- Carries six plates, tip boxes or reservoirs under a fixed pipetting head, sliding lengthwise. 150 a year.
- Datum: the deck's middle; x along it, y backwards, z from the rails' seat; mm.
- Ware: bases 127.76 x 85.48, at 133 pitch in one row, standing at z 7. It is set in and lifted out by hand. Nozzles find tips up to 0.8 off.
- Two rails below: 15 wide, 798 long, y ±17, 20 M3 screws each at 40 pitch.
- Rack below: 710 long, 8 wide, rear face y 49.7, seven M3 screws at y 47, 114 pitch. It must run parallel to the rails.
- Sensor flag below: foot 14 long, y -49.5 to -34.5, 1 thick, M3 screws at x -332.5 ±3.5, y -46. End pieces: M3 at x ±395, y ±31.
- The column's front is at y 62.
- Load: up to 1,300 N down on the ware under the head, where the carriages stand.
- Spills, 70 % ethanol.

Each piece of ware needs a place that it drops into easily and that holds it close enough for the nozzles. The nests are 128.4 x 86.2 mm, so a base can shift about 0.35 mm either way, well inside 0.8 mm. They are 2.5 mm deep with a 0.6 mm lead-in. Holes of 6 mm relieve the corners, where the cutter's radius could hold up a base with sharper corners.

The deck is milled from 10 mm aluminium plate, 800 x 102 mm, and anodised. All six nests are cut in one set-up, so their pitch doesn't depend on re-clamping.

Below, rails and rack lie in seats 0.5 mm deep, each against a rear shoulder, which makes them parallel without a gauge. Threads under the nests stop 0.8 mm short of the floors, so no spill gets through. Their holes must be milled flat at the bottom: the point of a 2.5 mm drill is 0.75 mm long and would leave only 0.05 mm.

If a box bears only on its long edges, 650 N acts 18 mm outside each rail. On 128 x 7 mm that is 11 MPa.

The part in FreeCAD (millimetres):

```python
"""Deck. Here z counts from its underside, so the rails' seat, the brief's z 0, is at z 0.5."""

import FreeCAD as App
import Part
from FreeCAD import Vector

UP = Vector(0, 0, 1)
DOWN = Vector(0, 0, -1)


def grid(xs, ys):
    return [(x, y) for y in ys for x in xs]


def row(count, pitch, middle=0):
    return [middle + (k - (count - 1) / 2) * pitch for k in range(count)]


VANE_L = 14
VANE_T = 1
VANE_FOOT = 14.5
VANE_HOLES = grid(row(2, 7), [11])
BASE_Z = 85
DECK_L = 800
DECK_W = 102
DECK_T = 10
DECK_Z = 100.5
NESTS, NEST_L, NEST_W, NEST_DEPTH, LEAD_IN = row(6, 133), 128.4, 86.2, 2.5, 0.6
TONGUE = 10
TONGUE_YS = row(2, 62)
END_XS, UNDER_NEST = row(2, DECK_L - TONGUE), DECK_T - NEST_DEPTH - 0.8  # blind threads stop under the nests' floors
RAIL_W = 15
RAIL_PITCH = 40
GUIDE_H = 16
DECK_RAIL_YS, DECK_RAIL_HOLES = row(2, 34), 20
DECK_RAIL_BOLTS = grid(row(DECK_RAIL_HOLES, RAIL_PITCH), DECK_RAIL_YS)
MODULE = 0.8
TEETH = 20
PINION_Y = 34.5
PITCH_R = MODULE * TEETH / 2
RACK_W = 8
RACK_Y = PINION_Y + PITCH_R
RACK_BOLTS = grid(row(7, 114), [47])
DECK_SENSOR_Y = -35
DECK_VANE_BOLTS = [(NESTS[0] + u, DECK_SENSOR_Y - v) for u, v in VANE_HOLES]
SEAT_DEPTH = BASE_Z + GUIDE_H - DECK_Z
RAIL_SEATS = [(y - RAIL_W / 2 - 1, y + RAIL_W / 2) for y in DECK_RAIL_YS]  # each rail lies against the rear shoulder
RACK_SEAT = (RACK_Y - MODULE - 1, RACK_Y - MODULE + RACK_W)  # so does the rack


def slab(xs, ys, zs, r=0):
    """A rectangle between two x and two y, extruded between two heights."""
    box = Part.makeBox(xs[1] - xs[0], ys[1] - ys[0], zs[1] - zs[0], Vector(xs[0], ys[0], zs[0]))
    if r:
        box = box.makeFillet(r, [e for e in box.Edges if e.BoundBox.ZLength > 0.1])
    return box


def pocket(part, xs, ys, zs, r=0):
    return part.cut(slab(xs, ys, zs, r))


def about(size, middle=0):
    return row(2, size, middle)


def drill(part, points, z, d, depth, out=UP):
    """Holes from a face that looks toward out."""
    return part.cut([Part.makeCylinder(d / 2, depth, Vector(x, y, z), out * -1) for x, y in points])


def nests(part, xs, width, top):
    """SBS nests with relieved corners and a lead-in."""
    for x in xs:
        part = pocket(part, about(NEST_L, x), about(width), (top - NEST_DEPTH, top), 3)
    face = max(part.Faces, key=lambda f: f.CenterOfMass.z)
    rims = [w for w in face.Wires if not w.isSame(face.OuterWire)]
    part = part.makeChamfer(LEAD_IN, [e for wire in rims for e in wire.Edges])
    return drill(part, [p for x in xs for p in grid(about(NEST_L - 4, x), about(width - 4))], top, 6, NEST_DEPTH)


deck = slab(about(DECK_L), about(DECK_W), (0, DECK_T))
deck = nests(deck, NESTS, NEST_W, DECK_T)
for ys in (*RAIL_SEATS, RACK_SEAT):
    deck = pocket(deck, about(DECK_L), ys, (0, SEAT_DEPTH))
deck = drill(deck, DECK_RAIL_BOLTS, SEAT_DEPTH, 3, UNDER_NEST - SEAT_DEPTH, DOWN)
deck = drill(deck, RACK_BOLTS, SEAT_DEPTH, 3, 8, DOWN)
deck = pocket(deck, about(VANE_L + 7, NESTS[0]), (DECK_SENSOR_Y - VANE_FOOT - 0.2, DECK_SENSOR_Y + 2), (0, VANE_T), 3.5)
deck = drill(deck, DECK_VANE_BOLTS, VANE_T, 3, UNDER_NEST - VANE_T, DOWN)
deck = drill(deck, grid(END_XS, TONGUE_YS), 0, 3, UNDER_NEST, DOWN)

result = deck.removeSplitter()
Part.show(result)
```
